Here is the fixed core of a drone's outrunner motor: it holds the windings and both bearings. Datum is the mounting face, z up along the shaft.

- Below: a 2 mm aluminium plate with four M3 clearance holes on a 25 mm circle, at 45° and every 90° from there. An 8 mm hole in its middle clears the shaft's end and clip. Its rim is cut open on the -x, +y and -y sides, but not on +x. It also takes the motor's heat.
- Stator: 12 mm bore, z 10 to 20. Its windings hang down to z 8.2 between radii 9 and 16.
- Two 684 bearings (4 x 9 x 4). The shaft's clip bears on the lower one at z 0, the rotor's hub on the upper one at z 20.5.
- Two capacitors, 6.3 across, rise to z 3.7 at (1.5, ±14.9).
- Three phase leads must get down on the -x side, and cooling air must pass.

Thrust is 15 N upward and torque 0.6 N m at peak. Damp air gets in. Quantity: 8,000 a year.

Both bearings and the stator must share one axis, and heat must flow down into the plate. A single piece of 6061-T6, turned and then milled, does both.

The bearing seats are 8.99 across for a light press and lie at the two ends, z 0 to 4 and 16.5 to 20.5, as far apart as clip and hub allow. Between them the bore narrows to 8. That shoulder takes the thrust, which arrives through the clip and the lower bearing.

The stator is bonded on an 11.94 post and rests on a step at z 10. The wall round the upper bearing is about 1.5.

A 34 mm flange, 4.5 thick, stays below the windings and gives the M3 screws their thread. At 0.6 N m each screw sees 600 / 12.5 / 4 = 12 N. Four 12 mm scallops lie between the screws. Three pass air and leads, and clear the capacitors by about 0.7; the plate shuts the fourth, on +x. Left bare, 6061-T6 stands damp air well.

The part in FreeCAD (millimetres):

```python
"""Motor base. ."""

import math
import FreeCAD as App
import Part
from FreeCAD import Vector

MOTOR_SCREWS = [(12.5 * math.cos(math.radians(a)), 12.5 * math.sin(math.radians(a))) for a in (45, 135, 225, 315)]  # M3 on a 25 circle
BASE_D, BASE_T, BASE_TOP, SCALLOP_D, SCALLOP_R = 34, 4.5, 20.5, 12, 16.5
STATOR_BORE = 12
STATOR_Z = 10
MOTOR_BEARING = (4, 9, 4)  # 684


def outline(points):
    """A closed sketch through points (u, v)."""
    corners = [Vector(u, 0, v) for u, v in points]
    return Part.Face(Part.makePolygon(corners + corners[:1]))


def rod(at, d, z0, z1):
    return Part.makeCylinder(d / 2, z1 - z0, Vector(*at, z0))


BASE_OUTSIDE = [(STATOR_BORE / 2 - 0.43, BASE_TOP), (STATOR_BORE / 2 - 0.03, BASE_TOP - 0.4), (STATOR_BORE / 2 - 0.03, STATOR_Z), (7, STATOR_Z), (7, BASE_T),
                (BASE_D / 2 - 0.5, BASE_T), (BASE_D / 2, BASE_T - 0.5), (BASE_D / 2, 0)]
BASE_BORE = 8


def bearing_seat(mouth, way):
    r, depth = (MOTOR_BEARING[1] - 0.01) / 2, MOTOR_BEARING[2]  # N7
    return [(r + 0.3, mouth), (r, mouth + way * 0.3), (r, mouth + way * depth), (BASE_BORE / 2, mouth + way * depth)]


profile = outline(BASE_OUTSIDE + bearing_seat(0, 1) + bearing_seat(BASE_TOP, -1)[::-1])
base = profile.revolve(Vector(0, 0, 0), Vector(0, 0, 1), 360)
scallops = [rod(p, SCALLOP_D, -6, 6)
            for p in ((SCALLOP_R, 0), (0, SCALLOP_R), (-SCALLOP_R, 0), (0, -SCALLOP_R))]
base = base.cut(scallops)  # cooling openings; the phase leads leave by one
base = base.cut([rod(p, 3, -1, BASE_T + 1) for p in MOTOR_SCREWS])

result = base
Part.show(result)
```
